The feet of our press are hat-shaped strips, 75 mm wide and 5 mm thick, with a yield of 355 MPa. Their raised top is too weak alone, so design a stiffener to go beneath it.

Datum is the middle of the top's underside, 71 mm above the floor. The underside is flat for 153 mm to the front and to the rear, and then bends down. The legs meet the floor 212 mm from the middle. There the floor pushes up with as much as 1,150 N on one leg.

From above, the frame bears on the top through a sole plate that reaches 66 mm each way. Two M12 bolts, 32 mm to the front and rear of the middle, come down through the top and through your part. Their 24 mm washers and 18 mm nuts are fitted from below with a socket.

The floor is damp and dusty, so nothing should collect water. We build 3,000 feet a year.

At the edge of the sole plate the strip alone would see 1,150 N × 146 mm / (75 × 5² / 6) = 537 MPa, well past its yield. It needs depth more than thickness, so the rib is a 40 x 40 x 3 mm channel in S235, sawn from stock and welded on.

Its web lies against the strip and its flanges hang down, so water runs out. There are 31 mm left to the floor.

At the bolt holes the moment is 1,150 N × 180 mm = 207 Nm. The channel's modulus there is about 2,050 mm³, so even without help from the strip it sees only 101 MPa.

The length is 300 mm, nearly all of the flat. The strip is then on its own only for the last 62 mm to the floor, at 228 MPa.

Two 13.5 mm holes, 64 mm apart, take the bolts. The 34 mm between the flanges leaves 5 mm on each side of a washer, enough for a socket.

The part in OpenSCAD (millimetres):

```openscad
// Foot rib, drawn upside down: z = 0 is the web's face against the strip, at the datum, and z points down to the floor.
// x runs between front and rear.

$fn = 96;

M12_CLEAR = 13.5;
FOOT_BOLT_SPAN = 64;  // the soles and their bolts
RIB_W = 40;
RIB_T = 3;
RIB_L = 300;
eps = 0.01;

module channel_profile() {
    difference() {
        translate([-RIB_W / 2, 0])
            square(RIB_W);
        translate([-RIB_W / 2 + RIB_T, RIB_T])
            square([RIB_W - 2 * RIB_T, RIB_W]);
    }
}

difference() {
    rotate([90, 0, 90])
        linear_extrude(height = RIB_L, center = true)
            channel_profile();
    for (x = [-1, 1] * FOOT_BOLT_SPAN / 2)
        translate([x, 0, -eps])
            cylinder(d = M12_CLEAR, h = RIB_T + 2 * eps);
}
```
